This panel closes the rear of a folded sheet cover over the electronics and valves of a laboratory pump, and stays joined to it. The cover's section is 222 mm wide and 170 mm high, with its two upper corners bevelled by 21 mm at 45°; it is aluminium 5052 of 1.52 mm. Measured from the middle of its lower edge, two round M12 sockets for 24 V and data cables sit at x ±40, height 143, each clamped by a nut. The deck with the wet fittings has its top 11.5 mm above the lower edge, and the shelf with the boards reaches 96 mm. Valve coils give off up to 35 W inside, and there is no fan. The only load is the push on a plug. 150 a year.

The panel is welded to 5052 sheet of 1.52 mm, so I use the same alloy and thickness; both edges then melt alike. It is a flat laser-cut blank with the cover's full outline. It lies on the ends of the folded sheet, and the weld runs along the outer corner. Powder coating follows the welding.

The sockets get 12.3 mm holes, which pass the M12 thread and leave the nut a full seat.

To let heat out I cut eleven upright slots of 4 x 40 mm, 12 mm apart, about 1,700 mm² together. They lie from 31 to 71 mm above the lower edge: in the space with the valves, between deck and shelf, and about 20 mm above the deck, so liquid standing there doesn't reach them. At 4 mm they keep fingers out.

The model, in CadQuery:

```python
"""Pump back. z counts from the bench, so the panel's lower edge lies at z = 539; its outer face is y = 0."""

import cadquery as cq

GA16 = 1.52
PUMP_HALF = 111
LID_EDGE = 539
PUMP_EAVE = 688
PUMP_TOP = 709
PUMP_SOCKETS = [(-40, 682), (40, 682)]


def bevelled(half, low, eave, top):
    """The section of a cover with two bevels, from its right foot to its left."""
    side = [(half, low), (half, eave), (half - top + eave, top)]
    return side + [(-x, z) for x, z in side[::-1]]


back = (
    cq.Workplane("XZ")
    .polyline(bevelled(PUMP_HALF, LID_EDGE, PUMP_EAVE, PUMP_TOP))
    .close()
    .extrude(GA16)
    .edges("|Y")
    .fillet(2 * GA16)
    .pushPoints(PUMP_SOCKETS)
    .circle(12.3 / 2)
    .cutBlind(GA16)
)

windows = (
    cq.Workplane("XZ", origin=(0, 0, 590))
    .rarray(12, 1, 11, 1)
    .rect(4, 40)
    .extrude(GA16)
    .edges("|Y")
    .fillet(1.9)
)

result = back.cut(windows)
```
